A lift carriage is guided by grooved rollers on a column. This part carries one roller and lets a fitter set it against its rail. Dimensions start at the face of the carriage's roller block.

- Behind the face, a reamed 20 mm bore runs through 59.05 mm of steel.
- An M6 set screw in the block can press on the part 20 mm behind the face.
- The roller's bearing has a 20 mm bore and is 20.6 mm wide. Its inner ring is 29 mm outside. Its middle lies 28.95 mm in front of the face.
- The roller must move 1 mm toward or away from the rail, by spanner from the roller's side, and then stay put.
- Load: 8 kN across the axis at the bearing's middle, and up to 0.5 kN along it.
- Quantity: 160 a year.

Bending at the block's face decides the material. The moment is 8,000 x 28.95 = 232 N m, and a 20 mm shank sees 296 MPa. S235 would yield, so I use pre-hardened 42CrMo4, which needs no heat treatment after turning.

The part is turned from 31.75 mm hexagon bar. The hexagon stays as a 12.65 mm flange: it seats on the block and takes the spanner. The bearing journal is cut in jaws bored 1 mm off centre, so turning the pin shifts the roller by up to 1 mm either way.

A 27 mm shoulder supports the inner ring without touching the outer one. The journal stops 0.6 mm short of the bearing's far side, so that a nut clamps the ring and not the pin. Both ends have M16 x 1.5 threads. The rear one draws the hexagon against the block, and the set screw secures the angle.

The part in FreeCAD (millimetres):

```python
"""Long eccentric pin."""

import math
import FreeCAD as App
import Part
from FreeCAD import Vector

T19 = 19.05
BALL_BORE = 20
BALL_W = 20.6
ECCENTRIC, PIN_FLATS = 1, 31.75
LIFT_RAIL_X = 142
PLATE_X = 54
PLATE_BACK = PLATE_X + T19
BLOCK_L = 40
LONG_PIN = LIFT_RAIL_X - PLATE_BACK - BLOCK_L - BALL_W / 2


def turned(*corners):
    """Revolves (diameter, z) corners about z; a third number chamfers that corner."""
    points, spots = [], [Vector(c[0] / 2, 0, c[1]) for c in corners]
    for k, (corner, spot) in enumerate(zip(corners, spots)):
        sides = spots[k - 1], spots[(k + 1) % len(spots)]
        if corner[2:]:
            points += [spot + (side - spot).normalize() * corner[2] for side in sides]
        else:
            points.append(spot)
    profile = Part.Face(Part.makePolygon(points + points[:1]))
    return profile.revolve(Vector(0, 0, 0), Vector(0, 0, 1), 360)


def hexagon(flats, z0, z1):
    radius = flats / 2 / math.cos(math.pi / 6)
    points = [Vector(radius * math.cos(k * math.pi / 3), radius * math.sin(k * math.pi / 3), z0) for k in range(6)]
    return Part.Face(Part.makePolygon(points + points[:1])).extrude(Vector(0, 0, z1 - z0))


def pin_shank(grip):
    return [(0, -grip - 21), (16, -grip - 21, 1.2), (16, -grip - 1.5), (13.6, -grip - 1.5), (13.6, 1 - grip), (BALL_BORE - 0.03, 1 - grip, 0.6), (BALL_BORE - 0.03, 0)]


def pin_journal(reach):
    end = reach + BALL_W - 0.6
    return [(27, reach - 6), (27, reach), (BALL_BORE, reach), (BALL_BORE, end, 0.6), (13.6, end), (13.6, end + 2.5), (16, end + 2.5), (16, end + 11, 1.2), (0, end + 11)]


def make_pin(reach, grip):
    """Turning the hexagon sets the roller against its rail; z = 0 is the face that it stands on."""
    journal = turned((0, reach - 6), *pin_journal(reach))
    journal.translate(Vector(ECCENTRIC, 0, 0))
    shank = turned(*pin_shank(grip), (0, 0))
    return shank.fuse(hexagon(PIN_FLATS, 0, reach - 6)).fuse(journal).removeSplitter()


result = make_pin(LONG_PIN, T19 + BLOCK_L)
Part.show(result)
```
